- Job: back wall of a small walking robot's trunk. It carries one end of both hip bolts and closes the battery's bay.
- Datum: midway between the hip bolts, x sideways, z up.
- Hip bolts: M3 at x ±15, z 0, each pulling 420 N through 7 mm steel washers on both faces.
- Four spacers, with ends 6 wide and 8 high and M3 threads, at x ±17, z 36 and 66.
- Four hexagon standoffs, 5.5 across flats, whose M3 studs screw through the plate from behind into the spacers. They carry the controller board.
- A battery cradle in front of the plate reaches up to z 89.5 and must not slide out backwards.
- A servo lead with a plug 8 x 2.6 mm comes through from the front between z 10 and 25.
- Two flexing leads, together 2.4 wide and 3.6 deep, run up the back at x 0. They must be held near z -2, so that no pull reaches their plugs.
- Dry indoor use, dark colour.
- One a year.

A flat plate does all of this, so I rout it from 3 mm black PVC in one set-up, back face up, and it needs no paint. It is 40 mm wide, which puts its edges flush with the spacers' outer sides. It runs from z -6.5, leaving 3 mm below the hip washers, to z 93, 3.5 mm above the cradle.

Under a 7 mm washer, 420 N spreads over about 28 mm² on the back face, where the hip holes have a 0.3 mm chamfer. That makes 15 MPa, which PVC bears. The hip holes are 3.1 mm, since they place the legs; the spacer holes are 3.2 mm, so that four M3 studs find their threads.

The plug goes through a 13 x 6 mm slot at z 16.5, with a 0.3 mm chamfer on its rear edge to spare the wires. For the two leads I cut a pair of slots, 2 x 4.5 mm, with a 4 mm web between them. A cable tie round that web grips both leads and needs no screwed clamp.

The model, in build123d:

```python
"""Rear plate, drawn flat with its back face up: the brief's z is y here. Heights in the constants are above the floor; the hip bolts are at 28.5."""

from math import hypot
from build123d import *

SIDES = (-1, 1)  # left and right, as seen from the back
SHEET = 3
LEAD_IN = 0.3
M3_CLEAR = 3.2
M3_RUN = 3.1
HIP_X, HIP_Z = 15, 28.5
TILT_Z = 64.5
STRAP_SLOT, STRAP_WEB = (4.5, 2), 4  # a tie goes round the web between two slots
STRAP_PITCH = STRAP_WEB + STRAP_SLOT[1]
TRUNK_STRAP_Z = 26.5  # middle of the cable tie, below the leads' plugs
TRUNK_W = 40
TRUNK_BOTTOM = 22
PLATE_CORNER = 0.5
REAR_TOP = 121.5
SPACER_W = 6
SPACER_X, SPACER_ROWS = (TRUNK_W - SPACER_W) / 2, (TILT_Z, 94.5)
LEAD_SLOT, LEAD_SLOT_Z = (13, 6), 45  # passes the tilt servo's plug


def mouths(part, z, *holes):
    """The edges of the round holes at these (x, y) that lie at height z."""
    rims = part.edges().filter_by(GeomType.CIRCLE).filter_by_position(Axis.Z, z - 0.01, z + 0.01)
    return [e for e in rims if any(hypot(e.arc_center.X - x, e.arc_center.Y - y) < 0.01 for x, y in holes)]


HIP_HOLES = [(s * HIP_X, 0) for s in SIDES]
SPACER_HOLES = [(s * SPACER_X, z - HIP_Z) for z in SPACER_ROWS for s in SIDES]


def trunk_outline(top):
    with BuildSketch() as outline:
        with Locations((0, (top + TRUNK_BOTTOM) / 2 - HIP_Z)):
            RectangleRounded(TRUNK_W, top - TRUNK_BOTTOM, PLATE_CORNER)
    return outline.sketch


def lead_slot():
    with BuildSketch() as slot:
        with Locations((0, LEAD_SLOT_Z - HIP_Z)):
            SlotOverall(*LEAD_SLOT)
    return slot.sketch


REAR_STRAP_SLOTS = [(s * STRAP_PITCH / 2, TRUNK_STRAP_Z - HIP_Z) for s in SIDES]

with BuildPart() as plate:
    extrude(trunk_outline(REAR_TOP), amount=SHEET)
    extrude(lead_slot(), amount=SHEET, mode=Mode.SUBTRACT)
    chamfer(plate.faces().sort_by(Axis.Z)[-1].inner_wires()[0].edges(), LEAD_IN)
    with BuildSketch():
        with Locations(*REAR_STRAP_SLOTS):
            SlotOverall(*STRAP_SLOT, rotation=90)
    extrude(amount=SHEET, mode=Mode.SUBTRACT)
    with Locations(Plane.XY.offset(SHEET)):
        with Locations(*SPACER_HOLES):
            Hole(M3_CLEAR / 2)
        with Locations(*HIP_HOLES):
            Hole(M3_RUN / 2)
    chamfer(mouths(plate, SHEET, *HIP_HOLES), LEAD_IN)

result = plate.part
```
